A round housing that carries a 2 kg cassette has to stand 50 mm above its support, square and on the same axis. Design the spacer between them.

Each neighbour offers a bore 77 mm across and 2.2 mm deep with a 0.4 mm lead-in, and a flat face round it; on the support this face ends at 80 mm. The 50 mm is from face to face. Four M4 screws run from the housing to the support, on a 45 mm square about the axis, and together clamp the stack with about 8 kN.

Inside, keep everything within 34 mm of the axis free for those screws, a switch and its wires. Outside, keep beyond 42 mm free for a spanner on the housing's levelling nuts. The piece rides on the lift, so weight counts. Clean room air; 200 a year.

Between a free core of 68 mm and a spanner's room from 84 mm, a tube is the obvious shape. Drawn 6061 tube, 80 mm outside with a 3 mm wall, fits both limits and matches the support's edge. Only the ends need turning.

Each end has a register 76.9 mm across and 2 mm long. It has 0.1 mm of play in its bore and stops 0.2 mm short of the floor, so the shoulder carries the clamping and sets the height. The two shoulders are 50 mm apart and must be parallel, since any error tilts the housing.

The shoulder is the narrowest contact. From the lead-in's edge at 77.8 mm to the outside at 80 mm it has 273 mm², so 8 kN presses with 29 MPa. The tube's full section sees 11 MPa, and the cassette's 20 N adds nothing that matters.

CAD program (FreeCAD, mm):

```python
"""Column."""

import FreeCAD as App
import Part
from FreeCAD import Vector

EDGE = 0.4  # edge breaks and lead-ins
BLOCK_TOP = -9
COLUMN_D = 80
COLUMN_WALL = 3
REGISTER_D = 77
REGISTER_L = 2
REGISTER_PLAY = 0.1
HOUSING_Z = 12
DECK_UNDER = 29
COLUMN_L = HOUSING_Z + DECK_UNDER - BLOCK_TOP

end_z = COLUMN_L / 2 + REGISTER_L

column = Part.makeCylinder(COLUMN_D / 2, COLUMN_L, Vector(0, 0, -COLUMN_L / 2))
register = Part.makeCylinder((REGISTER_D - REGISTER_PLAY) / 2, 2 * end_z, Vector(0, 0, -end_z))
column = column.fuse(register).removeSplitter()
end_edges = [e for e in column.Edges if abs(abs(e.CenterOfMass.z) - end_z) < 0.01]
column = column.makeChamfer(EDGE, end_edges)
bore = Part.makeCylinder(COLUMN_D / 2 - COLUMN_WALL, 2 * end_z + 2, Vector(0, 0, -end_z - 1))
column = column.cut(bore)

result = column
Part.show(result)
```
